- End wall of the terminal box on an alternator. Two outgoing cables leave through it.
- Datum: the end bracket's rear face; heights are from the shaft line, widths from its vertical plane.
- Bracket: a closed round face of 218.5 mm radius, its rim 14 mm deep. M6 threads at radius 190 mm, at 12, 60, 120 and 168° from horizontal.
- Side covers: inner faces 218.5 mm to each side, with 5.5 mm holes 13.5 mm ahead of the datum, at heights 80, 220 and 355 mm.
- Lid: underside at 396 mm, with 5.5 mm holes 13.5 mm ahead, in the middle and 170 mm to each side.
- The side covers reach 9 mm below the shaft line.
- Cables: 23 and 18 mm thick, in M32 glands 180 mm towards the breakers, at heights 180 and 255 mm.
- Rain, dust, and shaking at 25 and 50 Hz.
- 300 sets a year, one each.

This wall holds the box to the bracket and gives the side covers and lid something to screw to. One laser-cut blank of 1.5 mm DC01, folded on three sides, does both. The 26 mm flanges stiffen it against shaking and the pull of the cables. Powder coat keeps rain off the steel.

Nine 3.8 mm holes in the flanges take 4.8 mm tapping screws, so no nuts have to be held inside the box.

The side flanges start 41 mm above the shaft line. Their inner faces are 217 mm from the middle, while the bracket's rim reaches 218.5 mm at shaft height, so flanges that ran down to there would strike it. At 41 mm the rim has curved in to 214.6 mm.

Four 6.6 mm holes take the bolts into the bracket. Within a radius of 160 mm the sheet is cut away, because the bracket's own face closes the box there. The two gland holes are 32.3 mm and stand 75 mm apart.

The part in FreeCAD (millimetres):

```python
"""Rear panel, drawn in the frame of the whole generator set.

x runs to the rear, y towards the breakers, z up. The bracket's rear face lies at x = 785.5, the shaft line at y = 0, z = 650.
"""

from math import cos, radians, sin

import FreeCAD as App
import Part
from FreeCAD import Vector


def polar(radius, angle, centre=(0, 0)):
    return (centre[0] + radius * cos(radians(angle)), centre[1] + radius * sin(radians(angle)))


AXIS_Z = 650  # height of the alternator's shaft line
AXIS = (0, AXIS_Z)
SHEET = 1.5
BOX_X, BOX_Y, BOX_Z = (402, 787), 220, (641, 1046)
PANEL_SCREWS = [(x, z) for x in (BOX_X[0] + 15, BOX_X[1] - 15) for z in (730, 870, 1005)]
LID_SCREWS = [(x, y) for x in (BOX_X[0] + 15, BOX_X[1] - 15) for y in (-170, 0, 170)]
BRACKET_END = BOX_X[1] - SHEET
BOX_GLANDS = [(180, 830), (180, 905)]  # y and z in the rear panel


def rounded_box(a, b, r, *bends):
    """A box between opposite corners a and b, with radius r on the edges that have their middles at bends."""
    low = Vector(*[min(p, q) for p, q in zip(a, b)])
    size = [abs(q - p) for p, q in zip(a, b)]
    box = Part.makeBox(size[0], size[1], size[2], low)
    edges = [e for e in box.Edges if any((e.CenterOfMass - Vector(*m)).Length < 1e-4 for m in bends)]
    return box.makeFillet(r, edges)


def holes(axis, start, end, d, *centres):
    """Cylinders to cut along an axis."""
    cylinders = []
    for u, v in centres:
        base, way = {
            "X": (Vector(start, u, v), Vector(1, 0, 0)),
            "Y": (Vector(u, start, v), Vector(0, 1, 0)),
            "Z": (Vector(u, v, start), Vector(0, 0, 1)),
        }[axis]
        cylinders.append(Part.makeCylinder(d / 2, end - start, base, way))
    return cylinders


CLEAR = {4: 4.5, 5: 5.5, 6: 6.6, 8: 9, 10: 11, 12: 13.5}


def rear_panel_bolts():
    return [polar(190, a, AXIS) for a in (12, 60, 120, 168)]


def end_panel(x, way):
    """Its flanges point along way."""
    y, (z0, z1), reach = BOX_Y - SHEET, BOX_Z, x + way * 26
    xi, yi, zi = x + way * SHEET, y - SHEET, z1 - SHEET  # inner faces of the sheet

    # web with the two side flanges
    low, high = z0 + 50, z1 - 5
    middle = (low + high) / 2
    sides = rounded_box((x, -y, low), (reach, y, high), 2 * SHEET, (x, -y, middle), (x, y, middle))
    sides = sides.cut(
        rounded_box((xi, -yi, low), (reach, yi, high), SHEET, (xi, -yi, middle), (xi, yi, middle))
    )

    # web with the top flange
    top = rounded_box((x, 5 - y, z0), (reach, y - 5, z1), 2 * SHEET, (x, 0, z1))
    top = top.cut(rounded_box((xi, 5 - y, z0), (reach, y - 5, zi), SHEET, (xi, 0, zi)))

    panel = sides.fuse(top).removeSplitter()
    return panel.cut(
        holes("Y", -BOX_Y, BOX_Y, 3.8, *PANEL_SCREWS)
        + holes("Z", z1 - 5, z1, 3.8, *LID_SCREWS)
    )


part = end_panel(BOX_X[1], -1)
part = part.cut(
    holes("X", BRACKET_END, BOX_X[1], 320, AXIS)
    + holes("X", BRACKET_END, BOX_X[1], CLEAR[6], *rear_panel_bolts())
    + holes("X", BRACKET_END, BOX_X[1], 32.3, *BOX_GLANDS)  # gland holes M32
)

result = part.removeSplitter()
Part.show(result)
```
